Students work beside a toothed belt drive, and a finger must not get between belt and pulley. Design the guard; one goes on each end of the drive, 200 a year.

Take the pulley's axis and the upright plate's face behind it as datum. The pulley's middle is 13 mm in front of that face. It is 27 mm across its flanges, and on one end a 30 mm hub sits behind it. The idler's stud, 18 mm across, reaches 25 mm from the face. The belt, an HTD 5M, is 15 mm wide and 2 mm thick, and has teeth 2.1 mm high on its inner side. Its two runs leave level to one side, 11.4 to 13.4 mm above and below the axis, and their teeth reach in to 9.3 mm. The upright has two M4 threads, 14 mm to each side and 27 mm above the axis.

A carriage comes as near as 23 mm to the axis on the belt's side. Don't go higher than 35 mm. The belt has to be threaded with the guard off.

The guard is a box that slips over the pulley from the front, printed in PA12, since 200 a year don't pay for a mould. It is 43 mm wide, which leaves 1.5 mm to the carriage, and 28 mm deep.

Inside is a round room of 37 mm, 25.5 mm deep. It clears the 30 mm hub by 3.5 mm and the end of the stud by 0.5 mm. The front wall is 2.5 mm and the thinnest side wall 3 mm.

The belt passes through slots 6 mm high, open towards the upright, so the guard goes on after the belt. Their middles lie 0.8 mm nearer the axis than the belt's pitch line, to make room for its teeth. Slots centred on that line would leave about 1.6 mm over the belt, but only 0.3 mm under its teeth. That is too little: the print's tolerance, about 0.3 mm, and the screws' play of 0.25 mm can use it up, and the teeth then rub on the slot's edge. With the slots moved in, 1.1 mm stays free under the teeth and 0.8 mm over the belt, more than the two together. The point where belt and pulley meet lies 21.5 mm inside, out of a fingertip's reach.

The slots run through both sides, so the same piece serves at either end. The top reaches 32 mm above the axis, to hold two 4.5 mm holes for long M4 screws.

CAD program (build123d, mm):

```python
"""Pulley guard. Shuts fingers out of the belt's nips; its open back lies on y = 0, round the pulley's axis."""

import math
from collections import namedtuple
from itertools import product as combinations
from build123d import *

def pm(size, middle=0):
    """Both sides of a middle."""
    return middle - size, middle + size


def grid(xs, ys, zs):
    """Every point with one of these x, y and z."""
    return list(combinations(*(v if isinstance(v, (tuple, list)) else (v,) for v in (xs, ys, zs))))


RIGHT = (1, 0, 0)
BACK = (0, 1, 0)
CLEAR = {3: 3.4, 4: 4.5, 5: 5.5, 6: 6.6, 8: 9, 10: 11}  # ISO 273 clearance holes
BASEPLATE_T = 10
Belt = namedtuple("Belt", "form pitch teeth width centres bore land")  # teeth of each pulley; land: from the pitch line to the pulley's rim
BELTS = {"Elbow": Belt("HTD 3M", 3, 30, 9, 147, 14, 0.38), "Bend": Belt("GT2", 2, 30, 6, 87, 6, 0.25), "Transfer": Belt("HTD 5M", 5, 15, 15, 1370, 14, 0.57)}
RAIL_BLOCK = (50, 48, 50)
CARRIAGE_Z = BASEPLATE_T + RAIL_BLOCK[2]
GUARD, GUARD_ROOM, GUARD_SCREWS = (21.5, 32, 28), (37, 25.5), (14, 27)
GUARD_SLOT_IN = 0.8  # so much nearer the axis than the belt's pitch line are its slots, to clear the teeth
HIGH = (Align.CENTER, Align.CENTER, Align.MAX)


def facing(point, way):
    """A place at the point whose z looks that way."""
    return Plane(point, x_dir=BACK if abs(Vector(way).X) > 1e-9 else RIGHT, z_dir=way).location


def block(x, y, z, mode=Mode.ADD):
    """A box between two x, two y and two z."""
    with Locations([tuple(sum(span) / 2 for span in (x, y, z))]):
        Box(*(abs(b - a) for a, b in (x, y, z)), mode=mode)


def hollows(points, way, diameter, depth):
    """Round hollows that are cast, moulded or bought with the piece."""
    with Locations([facing(p, way) for p in points]):
        Cylinder(diameter / 2, depth, align=HIGH, mode=Mode.SUBTRACT)


def outline(points, radii=0, plane=Plane.XY):
    """A face through the corners, rounded by one radius or by a radius for each."""
    with BuildSketch(plane) as sketch:
        with BuildLine():
            Polyline(*points, close=True)
        make_face()
        for corner, radius in zip(points, radii if isinstance(radii, (tuple, list)) else [radii] * len(points)):
            if radius:
                fillet(sketch.vertices().sort_by_distance((*corner, 0))[0], radius)
    return sketch.sketch


def oblong(x, y, radius=0, plane=Plane.XY):
    """A rectangle between two x and two y of the plane."""
    return outline([(x[0], y[0]), (x[1], y[0]), (x[1], y[1]), (x[0], y[1])], radius, plane)


def pitch_radius(belt):
    return belt.teeth * belt.pitch / 2 / math.pi


TRANSFER_BELT = BELTS["Transfer"]
PULLEY_Z = CARRIAGE_Z - pitch_radius(TRANSFER_BELT) + TRANSFER_BELT.land - 0.4 * TRANSFER_BELT.pitch


def guard_screws(x, y, z=PULLEY_Z):
    return grid(pm(GUARD_SCREWS[0], x), y, z + GUARD_SCREWS[1])


(half, top, depth), (room, room_depth) = GUARD, GUARD_ROOM
with BuildPart() as guard:
    extrude(oblong(pm(half), (-half, top), 4, Plane.XZ), depth)
    hollows([(0, 0, 0)], BACK, room, room_depth)
    for z in pm(pitch_radius(TRANSFER_BELT) - GUARD_SLOT_IN):
        block(pm(half), (-room_depth + 2, 0), pm(3, z), Mode.SUBTRACT)
    hollows(guard_screws(0, 0, 0), BACK, CLEAR[4], depth)

result = guard.part
```
